- Leads three wires out of a washdown motor through a steel neck into its conduit box, protects them from the neck's edges, and shuts box and motor off from each other.
- Neck: bore 15 mm, 32.5 mm long from its top, the datum, down to the motor's inside. That inside is a round bore of 129 mm along the shaft, so at its two sides the neck reaches down to 32.9 mm. Its top has flats 22 mm apart, and the box is lowered over them after the grommet is in.
- Wires: three, each 2.4 mm across. Below the seal, two of them wear sleeves of 3 mm. Their upper ends are still bare when the grommet is slid down over them.
- The box can be refitted facing another way, up to half a turn; the twist mustn't reach the wires in the motor.
- Pressure between the two sides: 5 kPa × 177 mm² = 0.9 N.
- Near a class F winding, with acid or caustic vapour possible. Silicone is ruled out, as its vapour wears the brushes.
- One a motor, 3,000 a year.

Sealing needs a tight grip on the wires, but threading them through 33 mm of tight rubber would be hard work. So only the top 5 mm is solid, and the rest is a sleeve with a 2 mm wall.

The plug has three holes of 2.1 mm on an 8 mm circle. They are 0.3 mm narrower than the wires, so they seal and also hold them when the box is turned. The sleeve's bore is 11.6 mm free and about 10.8 mm once squeezed into the neck, so the sleeved wires, which reach 4 + 1.5 = 5.5 mm from the axis, touch it only lightly.

Outside, it measures 15.6 mm for the 15 mm neck, so it stays in by its own squeeze. The tip tapers to 14 mm to start easily. It comes out below the neck, by 1 mm fore and aft and 0.6 mm at the sides, so that no wire rubs on the steel edge. A flange of 19.6 mm stops it at the top and stays within the 22 mm flats, so the box still passes.

FKM bears the heat and acid vapour. Caustic is its weak side: it hardens and cracks the common grades, above all when hot, so the grommet must be ordered in a base-resistant grade of FKM. It is pressed in a mould that parts under the flange.

The part in CadQuery (millimetres):

```python
"""Lead grommet. Lines the neck, grips the three leads, and shuts the box off from the motor."""

import cadquery as cq

SHIELD_BORE = 129
NECK_H = 84
NECK_BORE = 15
NECK_HEAD = 3
BOX_WALL = 3
BOX_SEAT_H = 1
CLIP_T = 5
CLIP_LIFT = 1
CLIP_SLOT = CLIP_LIFT + CLIP_T
NECK_TOP = NECK_H + BOX_SEAT_H + BOX_WALL + CLIP_SLOT + NECK_HEAD
CABLE_D = 2.4
GROMMET_D, GROMMET_L, GROMMET_WALL, GROMMET_PLUG, CABLE_CIRCLE = NECK_BORE + 0.6, NECK_TOP - SHIELD_BORE / 2 + 1, 2, 3, 8
LEAD_SQUEEZE = 0.3


def turned(*outline):
    """A solid of revolution about z, from (radius, z) points."""
    return cq.Workplane("XZ").polyline(outline).close().revolve(360, (0, 0, 0), (0, 1, 0))


r, wall = GROMMET_D / 2, GROMMET_WALL
grommet = (
    turned((0, wall), (r + wall, wall), (r + wall, 0), (r, 0), (r, 2 - GROMMET_L), (r - 0.8, -GROMMET_L),
           (r - wall, -GROMMET_L), (r - wall, -GROMMET_PLUG), (0, -GROMMET_PLUG))
    .faces(">Z").workplane(origin=(0, 0, 0))
    .polarArray(CABLE_CIRCLE / 2, 0, 360, 3)
    .hole(CABLE_D - LEAD_SQUEEZE)
)

result = grommet
```
